- Carries a small servo motor in the side of a robot's forearm and lets its toothed belt be tightened.
- 2,000 a year, two in each robot.
- Datum: the motor's axis in its middle position; x runs along the forearm.
- Motor: 60 mm square flange, pilot 50 mm across and 3 mm high, four holes for M4 on a 70 mm circle at 45°. It hangs inward through a window of 94 × 63 mm, which reaches from 61 mm on the elbow's side of the datum to 33 mm on the wrist's side.
- Forearm: a pocket of 72 × 83 mm, 4 mm deep, with M4 threads at x ±13, y ±36.5.
- The pulley runs 1.5 mm outside the pocket's rim.
- The motor must shift 2 mm each way along x. Belt pull about 50 N. Closed, dry bay.

The pulley runs so close that the plate must not stand out of its pocket. It is therefore 4 mm thick, flush with the rim, and laser-cut from mild steel, so that M4 threads in it hold with a full diameter of length. The motor's screws come from behind, through its flange into these threads, and nothing stands up under the belt.

The motor's 3 mm pilot sits in a 50.3 mm hole and ends below the outer face. Four slots, 4.5 mm wide with 4 mm of travel, let the whole plate slide along the forearm. At 66 mm it has 3 mm to spare at each end of the pocket, more than the 2 mm it moves. Across, its 82 mm fit the pocket with 0.5 mm each side, and the slots, with 0.25 mm each side of their screws, stop a sideways shift before the pocket does. The pocket's flat floor, to which the screws clamp the plate, keeps the motor's shaft square to the belt. Zinc plating finishes it.

The part in OpenSCAD (millimetres):

```openscad
// Wrist motor plate.

$fn = 96;

CLEAR_4 = 4.5;
SERVO_60_CIRCLE = 70;
SERVO_60_SCREW = 4;
SERVO_60_PILOT = 50;

MOTOR_PLATE_T = 4;
WRIST_PLATE = [66, 82];
WRIST_PLATE_RADIUS = 7;
WRIST_PLATE_SCREWS = [for (x = [-13, 13], y = [-36.5, 36.5]) [x, y]];
SLOT_TRAVEL = 4;

module plate(size, radius) {
    offset(r = radius)
        square([size[0] - 2 * radius, size[1] - 2 * radius], center = true);
}

module motor_spots() {
    for (angle = [45 : 90 : 315])
        rotate(angle)
            translate([SERVO_60_CIRCLE / 2, 0])
                children();
}

module slots(spots, d, travel) {
    for (spot = spots)
        translate(spot)
            hull()
                for (x = [-travel / 2, travel / 2])
                    translate([x, 0])
                        circle(d = d);
}

linear_extrude(MOTOR_PLATE_T)
    difference() {
        plate(WRIST_PLATE, WRIST_PLATE_RADIUS);
        circle(d = SERVO_60_PILOT + 0.3);
        slots(WRIST_PLATE_SCREWS, CLEAR_4, SLOT_TRAVEL);  // to tension the belt
        motor_spots() circle(d = SERVO_60_SCREW);
    }
```
